Under the deck of an underwater vehicle hangs a cylindrical electronics housing, held up against two saddles; one of these parts passes beneath it at each saddle. From the housing's axis, the groove it lies in is 158 mm in diameter and 12.4 wide, the deck's top face is 160 mm up, and the deck has 6.6 mm holes 82 mm to either side. The saddle reaches 76 mm from the axis. On the deck, each end carries a washer, a spring stack and an M6 lock nut, 12.6 mm high together, in a pocket 20 mm high. The springs pull each end with 590 N. Fresh water; 24 a year.

A bent round rod does the whole job: it follows the groove, passes the deck's holes and takes the nuts directly. I use 6 mm rod of stainless 316, threaded M6 at both ends while it is still straight, then bent round a former. That needs no welding and no tools beyond an M6 die and the former.

The bend has a centreline radius of 82 mm, which lays the rod's inner side on the 158 mm groove and brings the legs out in line with the holes. The legs pass the saddle with 3 mm to spare.

Each leg runs straight for 176 mm above the axis. That leaves 16 mm above the deck: enough for the 12.6 mm stack with 3.4 mm of thread past the nut, and still inside the pocket. At 590 N the M6 thread's 20 mm² sees 29 MPa, so the rod is far from yielding.

The part in CadQuery (millimetres):

```python
"""U-bolt."""

import cadquery as cq

TOP, FLOAT_T = 440, 65
DECK_TOP = TOP - FLOAT_T
WAIST = 2
POD_D = 160
POD_Z = 215
POD_SEAT = POD_D - WAIST
U_ROD = 6
U_PROUD = 16
U_R = (POD_SEAT + U_ROD) / 2
U_LEG = DECK_TOP + U_PROUD - POD_Z

path = (
    cq.Workplane("XY")
    .moveTo(-U_R, U_LEG)
    .lineTo(-U_R, 0)
    .threePointArc((0, -U_R), (U_R, 0))
    .lineTo(U_R, U_LEG)
)
bolt = (
    cq.Workplane("XZ", origin=(-U_R, U_LEG, 0))
    .circle(U_ROD / 2)
    .sweep(path)
)

result = bolt
```
